The owner of a robotic mower sets the cutting height with a dial. This part carries the dial's turn down to a gear inside the housing. Heights are from the deck on which it stands, along its upright axis.

- Deck: a fixed spigot, 12 across and 17.5 high, centres it.
- Driven gear: acetal, 83 teeth, module 2.5, 20°, 8 wide, from 7.5 to 15.5, centre 135 away.
- Housing lid: a bore of about 14.4 from 94.8, where its boss ends, to 105.5, with an O-ring of 14 bore near the top.
- Dial: sits at 105.8 on a 10.1 D-shaped bore, flat 3.85 from the axis, 9.7 deep, and must not lift off.
- Torque 0.3 N·m, by hand, a few turns a year.
- Dry inside, rain above the O-ring.
- 30,000 needed yearly.

Gear and shaft are moulded as one piece, so no joint between them can slip and put the dial out of step. The centre distance leaves 2 × 135 / 2.5 − 83 = 25 teeth.

The load is small: 0.3 N·m at 31 radius is about 10 N on a tooth. Plain PA6 would carry it, but in ordinary air it takes up water and grows by about 0.6%. Over the 94.5 from deck to shoulder that is nearly 0.6, twice the gap of 0.3 under the lid's boss, and the dial would bind. The part must therefore be moulded in unfilled PBT, which hardly swells, is strong enough too and runs dry against acetal.

The shaft is 18.4 across and hollow, with a wall of about 3 that matches the gear's 3 mm web and rim. Its 12.3 bore turns on the deck's spigot. A shoulder at 94.5 stays 0.3 under the lid's boss, which keeps the part on its spigot.

Above the shoulder the journal narrows to 14.2 for bore and O-ring. It ends in a 10 mm stub with one flat, so the dial fits in only one position. A 3.3 pilot in the stub takes the dial's screw. The mould parts on top of the gear and needs no slide.

The part in CadQuery (millimetres):

```python
"""Dial pinion. Pinion and hollow dial shaft in one.

z runs up the shaft's axis and counts from the ground under the mower; the deck lies at z = 127.5.
"""

import math
import cadquery as cq

WALL = 3
DRAFT = 0.7  # degrees, on all but the teeth and the pilot
PILOT = 3.3
CONSOLE_Z = 232
DRUM_DECK = 127.5
MODULE = 2.5
PINION_TEETH = 25
GEAR_Z = 135
GEAR_W = 8
BACKLASH = 0.4
DIAL_Z = CONSOLE_Z + 1.3
JOURNAL_D, JOURNAL_Z, STUB_D, STUB_FLAT, STUB_TOP, SPIGOT_D = 14, 222, 10, 3.8, 243, 12


def tan(degrees):
    return math.tan(math.radians(degrees))


def polar(radius, degrees):
    return radius * math.cos(math.radians(degrees)), radius * math.sin(math.radians(degrees))


def peg(d, z0, z1):
    """A round of diameter d at z0 that narrows by its draft toward z1."""
    height = abs(z1 - z0)
    return cq.Workplane(
        obj=cq.Solid.makeCone(d / 2, d / 2 - height * tan(DRAFT), height, cq.Vector(0, 0, z0), cq.Vector(0, 0, z1 - z0))
    )


def flatted(d, flat, z0, z1):
    """A round with one flat, which faces +x."""
    lean = (z1 - z0) * tan(DRAFT)
    beyond = (
        cq.Workplane("XY", origin=((flat + d) / 2, 0, z0))
        .rect(d - flat, 2 * d)
        .workplane(offset=z1 - z0)
        .rect(d - flat + 2 * lean, 2 * d + 2 * lean)
        .loft(ruled=True)
    )
    return peg(d, z0, z1).cut(beyond)


def toothed(teeth):
    """The outline of an involute spur gear with a tooth on +x."""
    pitch = MODULE * teeth / 2
    base, root, tip = pitch * math.cos(math.radians(20)), pitch - 1.25 * MODULE, pitch + MODULE

    def involute(r):
        a = math.acos(min(base / r, 1))
        return math.degrees(math.tan(a) - a)

    def half(r):
        return math.degrees((math.pi * MODULE - BACKLASH) / 4 / pitch) + involute(pitch) - involute(r)

    outline = cq.Workplane("XY", origin=(0, 0, GEAR_Z)).moveTo(*polar(root, -half(root)))
    for k in range(teeth):
        rise, fall, following = (
            [polar(r, (k + step) * 360 / teeth + side * half(r)) for r in (root, pitch, tip)]
            for step, side in ((0, -1), (0, 1), (1, -1))
        )
        outline = (
            outline.threePointArc(rise[1], rise[2])
            .lineTo(*fall[2])
            .threePointArc(fall[1], fall[0])
            .lineTo(*following[0])
        )
    return outline.close()


def gear_wheel(teeth):
    """Toothed rim under a web, hollow from below."""
    root = MODULE * (teeth - 2.5)
    return toothed(teeth).extrude(GEAR_W).cut(peg(root - 2 * WALL, GEAR_Z, GEAR_Z + GEAR_W - WALL))


shaft_d = SPIGOT_D + 6.4
web_z = GEAR_Z + GEAR_W - WALL
hub_d = shaft_d + 2 * (web_z - GEAR_Z) * tan(DRAFT)  # shaft_d at GEAR_Z

result = (
    gear_wheel(PINION_TEETH)
    .union(peg(hub_d, web_z, DRUM_DECK))
    .union(peg(shaft_d, GEAR_Z + GEAR_W, JOURNAL_Z))
    .union(peg(JOURNAL_D + 0.2, JOURNAL_Z, DIAL_Z))
    .union(flatted(STUB_D, STUB_FLAT, DIAL_Z, STUB_TOP))
    .cut(peg(SPIGOT_D + 0.3, DRUM_DECK, JOURNAL_Z - WALL))
    .cut(peg(JOURNAL_D - 6, JOURNAL_Z - WALL, DIAL_Z - 3.5))
    .faces(">Z")
    .workplane(origin=(0, 0, STUB_TOP))
    .hole(PILOT, STUB_TOP - DIAL_Z + 1.3)
)
```
